A tilting camera head in a sewer robot is driven through one of its two pivots, and this is that pivot; it is fitted from outside, and gas must pass through it into the head. Out from the head's middle plane along the tilt axis: the head's 13.02 mm bore ends at 20.5 mm and needs a seal there, with an M3 set screw at 13.5, on the same side as the stop pin when the head looks straight ahead; a 15 × 21 × 4 mm lip seal lies at 22 to 26 and a 6802 bearing (15 mm bore) at 26.5 to 31.5, flush with the housing floor. A gear 3 mm wide sits from 33.5 on a 17 mm slipping ring that lets go at 0.9 N m, a cover closes the space at 37, and a 2.5 mm stop pin, 15 mm from the axis and 1.5 mm proud of the floor, has to limit tilt just beyond ±110°; 200 a year.

Torque is small: 0.9 N m in the thinnest section, 10.7 mm across, is under 4 MPa. The lip seal decides the material instead, so the pivot is turned from stainless 420, hardened, and ground on its 15 mm land.

The inner end is 13 mm, with an O-ring groove at 18, between the set screw and the wet side. A milled flat takes the screw. From 20.5 to 22.5 a cone grows to 15 mm and opens the seal's lip as the pivot slides in. A collar of 17.5 mm stops against the bearing.

Next to it a flange 1 mm thick, 16.5 mm in radius, is milled away over 234°. The stop pin runs in that gap and meets its ends 2° past the range. When the drive runs against the pin, the slipping ring limits its push to 0.9 / 0.015 = 60 N.

A 17 mm seat carries the ring and gear and ends at 36.5, short of the cover. A 3 mm hole through the middle passes the gas.

CAD program (CadQuery, mm):

```python
"""Gear trunnion."""

import math
import cadquery as cq

PUSH = 0.012
GROOVE = {2: (2.7, 1.55), 1.5: (2, 1.15)}  # O-ring cord: width and depth of its groove
SEAL_CONE = (2, 2)
B6802 = (15, 24, 5)
RELIEF_W = 1.5
RELIEF_R = 0.7
FINE_W = 3
CLUTCH = (17, 18, FINE_W)  # tolerance ring under the gear: shaft, bore, width. It slips at 0.9 N m, so that a knock on the camera spares the gear motor
ARM_FLOOR = 31.5
TRUNNION_D, TRUNNION_X0, TRUNNION_SET, TRUNNION_SEAL, TRUNNION_FLAT, TRUNNION_NOTCH = 13, 10.5, 13.5, 18, 5.8, 4
TRUNNION_VENT = 3
TRUNNION_COLLAR = 17.5
TILT_GEAR_X = ARM_FLOOR + 2
TILT_RANGE, STOP_R, STOP_PIN, SECTOR_R, SECTOR_X = 110, 15, 2.5, 16.5, (ARM_FLOOR + 0.5, ARM_FLOOR + 1.5)  # the stop lies between the housing floor and the gear
HEAD_W = 41


def gear_trunnion_body():
    """The turned piece: the seat in the head, a cone that opens the seal's lip, the ground land of seal and bearing, the flange and the gear's seat."""
    (x0, x1), end = SECTOR_X, TILT_GEAR_X + FINE_W
    wide, deep = GROOVE[1.5]
    vent, seat, land = TRUNNION_VENT / 2, TRUNNION_D / 2, (B6802[0] - PUSH) / 2
    collar, shoulder, clutch = TRUNNION_COLLAR / 2, CLUTCH[1] / 2 + 1, CLUTCH[0] / 2
    relief = land - RELIEF_W / 2
    return (
        cq.Workplane("XZ")
        .moveTo(vent, TRUNNION_X0)
        .lineTo(seat - 0.5, TRUNNION_X0)
        .lineTo(seat, TRUNNION_X0 + 0.5)
        # groove for the O-ring
        .lineTo(seat, TRUNNION_SEAL - wide / 2)
        .lineTo(seat - deep, TRUNNION_SEAL - wide / 2)
        .lineTo(seat - deep, TRUNNION_SEAL + wide / 2)
        .lineTo(seat, TRUNNION_SEAL + wide / 2)
        .lineTo(seat, HEAD_W / 2)
        .lineTo(land, HEAD_W / 2 + SEAL_CONE[1])
        # round groove that a grinding wheel runs out in
        .lineTo(land, ARM_FLOOR - RELIEF_W)
        .lineTo(relief + RELIEF_R, ARM_FLOOR - RELIEF_W)
        .tangentArcPoint((-RELIEF_R, RELIEF_R))
        .lineTo(relief, ARM_FLOOR - RELIEF_R)
        .tangentArcPoint((RELIEF_R, RELIEF_R))
        .lineTo(collar, ARM_FLOOR)
        .lineTo(collar, x0)
        .lineTo(SECTOR_R, x0)
        .lineTo(SECTOR_R, x1)
        .lineTo(shoulder, x1)
        .lineTo(shoulder, TILT_GEAR_X)
        .lineTo(clutch, TILT_GEAR_X)
        .lineTo(clutch, end - 0.3)
        .lineTo(clutch - 0.3, end)
        .lineTo(vent, end)
        .close()
        .revolve(360, (0, 0), (0, 1))
    )


def sector_cut():
    """What is milled from the trunnion's flange: the stop pin runs in it, two degrees past each end of the tilt range."""
    free = math.radians(TILT_RANGE + 2) + math.asin(STOP_PIN / 2 / STOP_R)
    inner, outer = STOP_R - 4, SECTOR_R + 4
    c, s = -math.cos(free), math.sin(free)
    return (
        cq.Workplane("XY", origin=(0, 0, ARM_FLOOR))
        .moveTo(inner * c, inner * s)
        .threePointArc((-inner, 0), (inner * c, -inner * s))
        .lineTo(outer * c, -outer * s)
        .threePointArc((-outer, 0), (outer * c, outer * s))
        .close()
        .extrude(SECTOR_X[1] - ARM_FLOOR)
        .edges("|Z")
        .fillet(2)
    )


def trunnion_flat():
    """The flat on the shaft, on the -x side."""
    return (
        cq.Workplane("XY")
        .box(TRUNNION_FLAT, 4 * TRUNNION_FLAT, TRUNNION_NOTCH)
        .translate((-1.5 * TRUNNION_FLAT, 0, TRUNNION_SET))
    )


result = gear_trunnion_body().cut(sector_cut()).cut(trunnion_flat())
```
